Four places on our crawler's camera lift need a friction face between a swinging steel link and the aluminium base: two at the pivot, two at the lock. One design for all, 1,200 a year.

From the crawler's middle plane, the base's side is at 17.5 mm and the link's inner face at 23. An 8 mm reamed hole runs right through the base, with one of these parts in each end. An M6 bolt passes through both links and the base. At the lock it runs in a 7 mm slot in the link, and the link's outer edge is 6.5 mm from the slot's middle. Its square neck, 9.2 mm over the corners, may stand 0.6 mm out of the link toward the base, and must not bottom.

The lock nut pulls with 3.3 kN, and the joint must then hold by friction. Loosened, the link swings through 60 degrees. It all gets wet and gritty, and link eyes are 15 mm across.

The part has to be a bearing, a spacer and a brake face in one. Phosphor bronze does that against stainless steel without seizing, and its flange spreads the clamp load on the soft aluminium. It is turned from bar; bore and seat are cut in one chucking so that they run true, and the parted end is then faced.

A spigot 8 mm long and 8.03 mm across presses into the base. The bore is made 6.08 mm and closes to about 6.05 for the bolt. The flange is 5.5 mm thick, which fills the gap from base to link, and 15 mm across to match the link's eye.

A counterbore of 9.5 × 1 mm in the face lets the bolt's square neck end free, so the nut squeezes the link and not the neck. Less the counterbore, the link's slot and the sliver that overhangs the link's edge, about 52 mm² of face remains, which carries 3.3 kN at 64 MPa.

CAD program (build123d, mm):

```python
"""Friction bush."""

import math
from build123d import *

POINT_ANGLE = 140
PRESS = 0.03
LINK_X = 23
EYE_R = 7.5
SQUARE_ROOM_D = 9.5
SQUARE_ROOM = 1
HUMP_X = 17.5


def flanged(bore, d, length, flange):
    """Section of a pressed bush, with z = 0 under its flange. Pressing closes its bore to size."""
    inside, outside = (bore + PRESS) / 2, (d + PRESS) / 2
    return [(inside, -length), (outside, -length, -0.3), (outside, 0), (EYE_R, 0), (EYE_R, flange, -0.3), (inside, flange, -0.3)]


FRICTION_BORE, FRICTION_FACE = 6.05, LINK_X - HUMP_X
FRICTION_BUSH = [*flanged(FRICTION_BORE, 8, 8, FRICTION_FACE)[:-1], (SQUARE_ROOM_D / 2, FRICTION_FACE), (SQUARE_ROOM_D / 2, FRICTION_FACE - SQUARE_ROOM),
                 ((FRICTION_BORE + PRESS) / 2, FRICTION_FACE - SQUARE_ROOM, -0.3)]
SUB = Mode.SUBTRACT
PLAN_VIEW = Plane.XZ  # sections of turned pieces


def outline(corners, plane=Plane.XY):
    """A sketch through corners (x, y). A third number rounds the corner, or chamfers it if negative; a lone number is the radius of an arc to the next corner."""
    with BuildSketch(plane) as sketch:
        with BuildLine():
            last, radius = corners[0][:2], 0
            for corner in [*corners[1:], corners[0]]:
                if not isinstance(corner, tuple):
                    radius = corner
                    continue
                RadiusArc(last, corner[:2], -radius) if radius else Line(last, corner[:2])
                last, radius = corner[:2], 0
        make_face()
        for x, y, size in (c for c in corners if isinstance(c, tuple) and len(c) == 3 and c[2]):
            (fillet if size > 0 else chamfer)(sketch.vertices().sort_by_distance((x, y, 0))[0], abs(size))
    return sketch.sketch


def turned(section, mode=Mode.ADD):
    revolve(outline(section, PLAN_VIEW), Axis.Z, mode=mode)


def drill(*sets):
    for holes in sets:
        d, depth = holes.pilot
        point = 0 if holes.kind in ("bottom", "flat", "seat") else d / 2 / math.tan(math.radians(POINT_ANGLE / 2))
        mouth = [(holes.sink / 2, 0), (holes.d / 2, (holes.sink - holes.d) / 2)] if holes.sink else [(holes.d / 2, 0)]
        below = [(d / 2, holes.depth), (d / 2, depth)] if d < holes.d else []
        with BuildPart() as tool:
            turned([(0, 0), *mouth, (holes.d / 2, holes.depth), *below, (0, depth + point)])
        with Locations(*[Plane(at, z_dir=holes.way) for at in holes.at]):
            add(tool.part, mode=SUB)


def made_of(section, *holes):
    with BuildPart() as piece:
        turned(section)
        drill(*holes)
    return piece.part


result = made_of(FRICTION_BUSH)
```
